- Seals a Ø1.2 copper tube where it passes the wall of an outdoor box (IP56).
- Datum: the tube's axis at the wall's outer face. The wall is 2 mm thick.
- The wall has a slot, open at the rim, 10.5 mm from the axis. It is 3 mm wide at its closed end, 1.5 mm beyond the axis, and about 4.5 mm wide at the rim.
- A soft gasket comes down on the rim. Just inside the wall, the lid has a lip that stops 9 mm from the axis, and a rib that stands 4 mm in from the outer face.
- The grommet goes on the tube while one end is still open, and into the slot together with the lid.
- Sun, rain, hose jets.
- 50,000 a year.

Sun and water suggest EPDM, moulded in one piece. The tube still has a free end at fitting, so the bore needs no slit, which would be a leak path. At Ø1.0 it grips the Ø1.2 tube.

The body copies the slot's taper but is about 0.3 mm larger on each side and 0.25 mm at the closed end, so pushing it in squeezes it all round. It is flush with the wall outside and with the rim on top, so the gasket runs across it without a step.

Inside the wall sits a flange, 2 mm thick and 7 mm wide, which overlaps the slot's edges, so the grommet can't be pulled out. It reaches 9.25 mm from the axis, so the lid's lip presses it home by 0.25 mm, and the rib backs it against a jet. The mould parts at the flange's back, away from every sealing face. At the rim the body stands 1.25 mm past the flange, which makes an undercut, but the soft rubber bends out of it.

CAD program (CadQuery, mm):

```python
"""Grommet. x runs from the tube's axis toward the rim, z out of the wall.
RIM_Z, LIP_Z and EXIT_Z are measured from the lid's face, and so lie along x here."""

import cadquery as cq

WALL = 2
RIM_Z = -9.5
LIP_Z = -11
EXIT_Z = -20
SLOT_W, SLOT_MOUTH, SQUEEZE = 3, 4.6, 0.25  # the slot runs to the rim, so that the tube goes in with both ends closed
TUBE_D = 1.2


def exit_slot(grow=0, past=1):
    """The tapered slot, larger by grow on each side and at the closed end; it reaches by past beyond the rim and both faces of the wall."""
    mouth_x, mouth_y = RIM_Z - EXIT_Z + past, SLOT_MOUTH / 2 + grow
    end = SLOT_W / 2 + grow
    return (
        cq.Workplane("XY", origin=(0, 0, past))
        .polyline([(mouth_x, mouth_y), (-end, end), (-end, -end), (mouth_x, -mouth_y)])
        .close()
        .extrude(-WALL - 2 * past)
        .edges("|Z")
        .edges("<X")
        .fillet(1.2 + grow)
    )


lip = (
    cq.Workplane("XY", origin=(-SLOT_W, 0, -2 * WALL))
    .box(LIP_Z - EXIT_Z + SQUEEZE + SLOT_W, 2 * (SLOT_W + 0.5), WALL, centered=(False, True, False))
    .edges("|Z")
    .edges("<X")
    .fillet(1.5)
    .edges("|Z")
    .edges(">X")
    .fillet(0.5)
)

tube = cq.Workplane("XY").circle(TUBE_D / 2 - 0.1).extrude(5 * WALL / 2, both=True)

result = exit_slot(SQUEEZE, 0).union(lip).cut(tube)
```
